Under a drone's spray tank is a neck that points down. We need its cap, through which the pumps draw; it is taken off by hand to rinse a strainer. 1,500 a year.

Datum is the neck's rim, with distances positive downward, away from the tank. The neck has a male thread 44 x 3 from −0.5 to −17 and a 32 mm bore. The strainer's 0.3 mm flange lies on the rim, then a flat rubber seal 32 x 45 x 3, squeezed so that your inner face stands 2.5 from the rim. The seal must not drop out when the cap is off.

On the axis, a bought hose elbow screws in from below with a G1/4 male thread 7 long, under a hexagon 17 across flats. It swivels, and its hose tugs at it in flight.

Pesticide, fertiliser and mud; liquid head only, no pump pressure.

What decides this cap is that two threads meet in it: a coarse one for the hand and a pipe thread for the elbow. PP suits the chemicals. The blank is moulded and both threads are cut afterwards, so they run true without unscrewing cores.

The floor is 2.5 mm thick, too thin for G1/4, so a boss carries the port thread 10 mm deep. The elbow's 7 mm stud is then fully engaged and its hexagon seats on the boss's end. About 3 mm of wall round the thread takes the tug of the hose.

The skirt is 18 mm deep. Behind its 44 x 3 thread a relief 45 mm across holds the seal when the cap is off. Ten ribs along the outside give wet fingers a grip. There are no wings, since the elbow occupies the middle.

The part in OpenSCAD (millimetres):

```openscad
// Sump cap. z = 0 is the inside of its floor, with the skirt on the -z side. Threads: 44 x 3 on the neck, G1/4 for the elbow.

$fn = 96;

DRAFT = 1;
WALL = 2.5;
NECK_PITCH = 3;
CAP_SKIRT = 18;
CAP_LAND = 0.3;
CAP_RELIEF = 6.5;
CAP_RELIEF_DEPTH = 0.5;
SUMP_D = 44;
SUMP_BOSS = 10;
SUMP_PORT = 13.16;
SLOPE = tan(DRAFT);

// A cap's inside from its floor to its mouth, after or before thread and relief are cut.
function cap_bore(d, threaded) =
    let (core = d / 2 - 0.55 * NECK_PITCH, relief = d / 2 + CAP_RELIEF_DEPTH)
    threaded
        ? [[core, 0], [core, -CAP_LAND], [relief, -CAP_LAND], [relief, -CAP_RELIEF],
           [d / 2, -CAP_RELIEF], [d / 2, -CAP_SKIRT]]
        : [[core, 0], [core + 0.6 * SLOPE * CAP_SKIRT, -CAP_SKIRT]];

threaded = true;

r = SUMP_D / 2;
port = SUMP_PORT / 2;
hole = threaded ? [[port, SUMP_BOSS], [port, 0]] : [[port - 1.2, SUMP_BOSS], [port - 1, 0]];

module cap() {
    rotate_extrude()
        polygon(concat(
            hole,
            cap_bore(SUMP_D, threaded),
            [[r + 2.4, -CAP_SKIRT], [r + 2, WALL], [port + 3, WALL], [port + 2.8, SUMP_BOSS]]
        ));

    // grip ribs
    for (i = [0:9])
        rotate([0, 0, 18 + i * 36])
            translate([r + 2, 0, -CAP_SKIRT])
                cylinder(r1 = 1.4, r2 = 1, h = CAP_SKIRT + WALL);
}

cap();
```
